- Keeps the mains cord of a hand-held saw from kinking where it leaves the handle.
- Cord: rubber sheathed, 7 mm across.
- Handle wall: 4 mm thick, with a plain 13 mm hole. Datum: the wall's outer face.
- It is fitted from inside the open handle, by hand, and must then stay put both ways without a fastener.
- IEC 62841 wants it to project at least five cord diameters, here 35 mm.
- A clamp further in takes the pull on the cord; this part only sees bending, all day and in every direction.
- Water, slurry, sun and cold.
- 30,000 a year.

A guard that bends with the cord has to be soft, and chloroprene rubber also stands weather and water.

It projects 50 mm. The outside tapers from 15.5 mm at the wall to 12 mm near the end, so it gets more flexible outward and the cord bends over a length, not at one point. A 13 mm bead with a rounded edge finishes the free end.

It holds itself in the wall. A 13 mm neck, 4 mm long, fills the hole. Inside lies a 17 mm collar, too big to follow. Outside is the 15.5 mm shoulder, which is squeezed through the hole as the tapered end is pulled out, and then springs open.

The bore is 7 mm, close on the sheath. The piece is compression moulded round a mandrel, in a mould split lengthwise, because the neck and the bead would lock it in a mould that opened along its axis.

The model, in CadQuery:

```python
"""Cord guard. A soft tapered sleeve; its collar and shoulder trap the handle's wall."""

import cadquery as cq

CORD_D = 7
CORD_NECK = 13
CORD_SEAT_T = 4
CORD_GUARD_L = 50


def turned(*profile):
    """A solid of revolution about z, from (diameter, z) corners."""
    return (
        cq.Workplane("XZ")
        .polyline([(d / 2, z) for d, z in profile])
        .close()
        .revolve(360, (0, 0), (0, 1))
    )


guard = turned((CORD_D, -CORD_SEAT_T - 2.5), (17, -CORD_SEAT_T - 2.5), (17, -CORD_SEAT_T), (CORD_NECK, -CORD_SEAT_T), (CORD_NECK, 0), (15.5, 0),
               (12, CORD_GUARD_L - 4), (13, CORD_GUARD_L - 3), (13, CORD_GUARD_L), (CORD_D, CORD_GUARD_L))
guard = guard.faces(">Z").edges(cq.selectors.RadiusNthSelector(-1)).fillet(1.5)

result = guard
```
